- Inside a telescopic camera mast, a coiled camera cable hangs beside a turning lifting screw. This part keeps them apart over the whole stroke and travels with the mast's slider.
- Datum: screw axis, and the floor of a round seat in the slider, Ø24.92 and 20 deep.
- The camera head's underside is 627 above the datum. It rests on the mast's sliding tube; cutting errors in that tube and this part can add up to 0.6. A spigot Ø21.7 reaches 10 down from it.
- Inside, a bush Ø21.5 turns on top of the screw and must run freely along the length.
- The cable coil, Ø26.8 over the cable, has its axis 30.5 away.
- 20 a year, no load but the cable's touch.

A long plain tube answers this, so I take drawn 6061 tube, 25 × 1.5 mm, and saw it to length. Its 22 mm bore leaves 0.25 mm a side round the turning bush and 0.15 mm round the head's spigot.

The foot is pressed 20 mm into the slider with 0.08 mm of interference and needs no screw. Outside, 30.5 − 13.4 − 12.5 leaves 4.6 mm to the coil.

The length is 625 mm, 2 mm short of the head. If the guard reached the head, a long cut could lift the head off the tube that should carry it. With lengths scattering by 0.6 mm, the gap always stays open, and the spigot still enters the guard by about 8 mm and steadies its top.

The model, in CadQuery:

```python
"""Screw guard. Stands between slider and head, and shuts the lead screw and its steady bush off from the coil."""

import cadquery as cq

GUARD_D = 25
GUARD_WALL = 1.5
GUARD_SEAT = 20
GUARD_ROOM = 2  # between the guard's top and the head, which seats on the inner tube: both tubes are only sawn
CARRIER_Z = 370
CARRIER_T = 10
SLIDER_Z = CARRIER_Z + CARRIER_T
SLIDER_H = 20
SLIDER_PLUG = 25
INNER_TOP_Z = 1032

GUARD_Z = SLIDER_Z + SLIDER_H + SLIDER_PLUG - GUARD_SEAT
GUARD_L, GUARD_BORE = INNER_TOP_Z - GUARD_ROOM - GUARD_Z, GUARD_D - 2 * GUARD_WALL

guard = cq.Workplane("XY").circle(GUARD_D / 2).circle(GUARD_BORE / 2).extrude(GUARD_L)

result = guard
```
